Please design the upright rod on which a wall lamp's arm swings. Heights are from the arm's pivot, up positive. Below, it turns in a reamed 12 mm blind bore in an aluminium casting; the bore's mouth is at −56 mm and its floor is a 118 degree cone with the point at −125. The floor carries the arm's weight, about 20 N.

A 5 mm spring pin crosses the rod at −103. Above, a 3 mm steel plate is welded along it, its straight edge running from −41 to +41. At full reach the arm bends the rod with 10 N m. The bore is oiled now and then, and the rod above it is painted with the plate. We need 4,000 a year.

Bending sets the diameter: 10 N m on 12 mm is 59 MPa, which leaves S355 a sixfold margin for knocks. S355 also welds without trouble.

I turn it from 12 mm bright bar and take the running clearance off the rod, so that the bore can be a standard reamed size. The journal is 11.94 mm up to −54, 2 mm beyond the socket's mouth. Above that the bar keeps its own surface. The journal is masked when the welded parts are painted.

The foot is coned to match the drill's floor, and bears on a ring between 5 and 10 mm in diameter. That keeps it off the point of the cone, and a short taper above leads the rod into the bore. The pin's hole is drilled straight through at 5 mm. At the top the rod runs on to +51, 10 mm past the plate's straight edge, which leaves room to end the weld.

The part in OpenSCAD (millimetres):

```openscad
// Swivel rod.

$fn = 96;

SOCKET_END = -56;
BORE_TIP = -125;  // the bore is blind, and the rod stands in the drill's cone
POINT = 59;
SLOT_X = -103;
ROD_D = 12;       // cold-drawn bar (yield 450 MPa)
ROD_FIT = 11.94;  // its journal in the socket
FOOT_D = [5, 10]; // the coned ring that carries the arm's weight
ROD_X = [BORE_TIP + FOOT_D[0] / 2 / tan(POINT), 51];
ROD_CHAMFER = 1;
JOURNAL_END = SOCKET_END + 2;
PIN_D = 5;

// Where the bore's coned floor has this diameter.
function on_cone(d) = BORE_TIP + d / 2 / tan(POINT);

ROD_FOOT = [
    for (d = FOOT_D) [d / 2, on_cone(d)],
    [ROD_FIT / 2, on_cone(FOOT_D[1]) + 2 * ROD_CHAMFER]
];

module rod() {
    rotate_extrude()
        polygon(concat(
            [[0, ROD_X[0]]],
            ROD_FOOT,
            [
                [ROD_FIT / 2, JOURNAL_END],
                [ROD_D / 2, JOURNAL_END],
                [ROD_D / 2, ROD_X[1] - ROD_CHAMFER],
                [ROD_D / 2 - ROD_CHAMFER, ROD_X[1]],
                [0, ROD_X[1]]
            ]
        ));
}

module pin_hole() {
    translate([0, 0, SLOT_X])
        rotate([0, 90, 0])
            cylinder(d = PIN_D, h = 2 * ROD_D, center = true);
}

difference() {
    rod();
    pin_hole();
}
```
